Each of the 18 slots in a motor's stator needs a closure that keeps the wire from creeping out into the running clearance. It goes in from the end after winding, and resin then bonds it.

- The slot opens toward the rotor through a mouth 2.4 mm wide. Behind the 1 mm tooth tips it is 6.2 mm wide, with 0.3 mm corner radii.
- The folded slot liner begins 1.0 mm behind the tips.
- The stack is 130 mm long; the liner stands out 3 mm at each end, and the winding heads begin just beyond it.
- The magnets' field sweeps past at 150 Hz.
- The winding may reach 155 °C.
- 54,000 a year.

A metal strip here would heat up in the changing field and could damage the insulation, so I take phenolic laminate in the glass-cloth grade, which stands 155 °C. It is bought as strip and only sawn to length, so there is no tool to pay for.

The strip is 1 mm thick and fills the space between tooth tips and liner. At 5.6 mm wide it lies flat between the corner radii and still bears on 1.6 mm of tooth tip at each side of the mouth. I make it 134 mm long: 2 mm past the stack at each end, so no wire can slip round its end, and 1 mm short of the liner's edge, clear of the winding heads.

The model, in FreeCAD:

```python
"""Slot wedge."""

import FreeCAD as App
import Part
from FreeCAD import Vector

SHEET_T = 0.5
SHEETS = 260
WEDGE_T = 1
STACK_L = SHEETS * SHEET_T
WEDGE_W, WEDGE_L = 5.6, STACK_L + 4

wedge = Part.makeBox(WEDGE_T, WEDGE_W, WEDGE_L, Vector(-WEDGE_T / 2, -WEDGE_W / 2, -WEDGE_L / 2))

result = wedge
Part.show(result)
```
